Current leaves the fuse holder of our 100 A outdoor cutout at its hinge. This part collects it from two lobes on the holder's trunnion and brings it straight to the terminal, so that none need cross the hinge casting. Limit: 3.5 A/mm². Volume: 20,000 a year.

Origin at the pivot axis, x outward, z up:

- Lobes of 10 mm radius, centred at (-9.7, 5.2), with flat width from y = 9.5 to 26.5 on both sides.
- The hinge's base has its underside at z = 27, from x = -84 to -51, with 3.2 mm rivet holes at x = -62, y = ±23.25.
- The terminal, 28 mm wide, is clamped below by an M8 bolt at x = -73, whose 8 mm square neck stands 1 mm above it.
- A steel leaf under each side adds about 9 N.

Each lobe needs about 50 N in all when closed, and contact until about 30° of swing. The force should also turn the trunnion outward. The hinge cheeks are 58 mm apart, and the holder's 32 mm ferrule lifts out through the middle.

One fork does the whole job: its root is clamped between hinge and terminal, and two leaves reach down to the lobes. There is no joint in between.

Each leaf is 10.5 x 1.5 mm, so 100 A gives 100 / 31.5 = 3.2 A/mm². They stand 36 mm apart, which lets the 32 mm ferrule through, and stay 0.5 mm inside the cheeks.

The leaves slope down at 38° and press on the lobes from below. The push passes 10.8 mm from the pivot, so it turns the trunnion outward with 2 x 50 x 10.8 = 1,080 N mm. They are formed 7° closer to the lobes than they sit, about 5.9 mm of spring travel, which lets them follow the lobes as the holder opens.

That travel bends them to roughly 3 x 138,000 x 1.5 x 5.9 / (2 x 55²) = 600 MPa. Plain copper would yield; mill-hardened beryllium copper holds it and still conducts half as well. The fork is blanked, formed and silvered. A 9 mm square hole clears the bolt's neck.

The part in OpenSCAD (millimetres):

```openscad
// Hinge contact, drawn as the closed lobes press it.
// Before fitting, its leaves are formed to slope at 31 degrees, not 38.

$fn = 96;

ARM_Z = 178;
ARM_T = 10;
BOLT_X = 73;
ARM_FACE = ARM_Z + ARM_T;
NECK_HOLE = 9;
SMALL_HOLE = 3.2;
PIVOT_X = 146;
PIVOT_Z = -223;
HINGE_W = 74;
HINGE_BASE_T = 8;
HINGE_TOP = 39;
HINGE_REAR = -84;
HINGE_SEAT = -ARM_FACE - PIVOT_Z;
HINGE_UNDER = HINGE_SEAT - HINGE_BASE_T;
HINGE_TAPER = [[HINGE_REAR, -10], [-58, -HINGE_W / 2]];
CAM_R = 21;
CAM_TO = 152;
LOBE_R = 10;
LEAF_T = 1.5;
LEAF_W = 10.5;
LEAF_R = 4;
LEAF_GAP = 36;
LEAF_Y = (LEAF_GAP + LEAF_W) / 2;
LEAF_SLOPE = 38;
LEAF_TIP = 4;
LEAF_CROTCH = -59;
LEAF_HEEL = -68;
LEAF_RIVET_X = -62;
FORK_R = 2;
eps = 0.01;

function turned(x, y, angle) =
    [x * cos(angle) - y * sin(angle), x * sin(angle) + y * cos(angle)];

LOBE = turned(CAM_R - LOBE_R, 0, CAM_TO);

function arc(centre, radius, from, to, steps = 24) =
    [for (i = [0 : steps]) centre + turned(radius, 0, from + (to - from) * i / steps)];

// A strip along a level path in XZ that bends down once, with this inner radius at its bend.
module bent_strip(path, thickness, radius, width) {
    run = path[2] - path[1];
    slope = atan2(-run[1], run[0]);
    middle = radius + thickness / 2;
    centre = path[1] - [middle * tan(slope / 2), middle];
    up = [0, thickness / 2];
    out = turned(0, thickness / 2, -slope);
    rotate([90, 0, 0])
        linear_extrude(width, center = true)
            polygon(concat(
                [path[0] + up],
                arc(centre, radius + thickness, 90, 90 - slope),
                [path[2] + out, path[2] - out],
                arc(centre, radius, 90 - slope, 90),
                [path[0] - up]
            ));
}

// Under the hinge's base, then down a slope that touches the lobe.
function leaf_path(heel, inset) =
    let (
        tip = LOBE + turned(LEAF_TIP, -LOBE_R - inset, -LEAF_SLOPE),
        level = HINGE_UNDER - inset
    )
    [[heel, level], [tip[0] - (level - tip[1]) / tan(LEAF_SLOPE), level], tip];

// The hinge contact from above: its root lies between hinge and terminal,
// so that no current crosses the casting.
module fork_outline(tip) {
    edge = [
        HINGE_TAPER[0],
        [LEAF_HEEL + 1, -LEAF_Y - LEAF_W / 2],
        [tip, -LEAF_Y - LEAF_W / 2],
        [tip, -LEAF_GAP / 2],
        [LEAF_CROTCH, -LEAF_GAP / 2]
    ];
    offset(r = -FORK_R) offset(delta = FORK_R)
        offset(r = FORK_R) offset(delta = -FORK_R)
            polygon(concat(edge, [for (i = [len(edge) - 1 : -1 : 0]) [edge[i][0], -edge[i][1]]]));
}

module contact() {
    difference() {
        intersection() {
            bent_strip(leaf_path(HINGE_REAR - eps, LEAF_T / 2), LEAF_T, LEAF_R, HINGE_W);
            linear_extrude(2 * HINGE_TOP, center = true)
                fork_outline(0);
        }
        translate([BOLT_X - PIVOT_X, 0, HINGE_UNDER - LEAF_T / 2])
            cube([NECK_HOLE, NECK_HOLE, LEAF_T + 2 * eps], center = true);
        for (y = [-LEAF_Y, LEAF_Y])
            translate([LEAF_RIVET_X, y, HINGE_UNDER - LEAF_T / 2])
                cylinder(r = SMALL_HOLE / 2, h = LEAF_T + 2 * eps, center = true);
    }
}

contact();
```
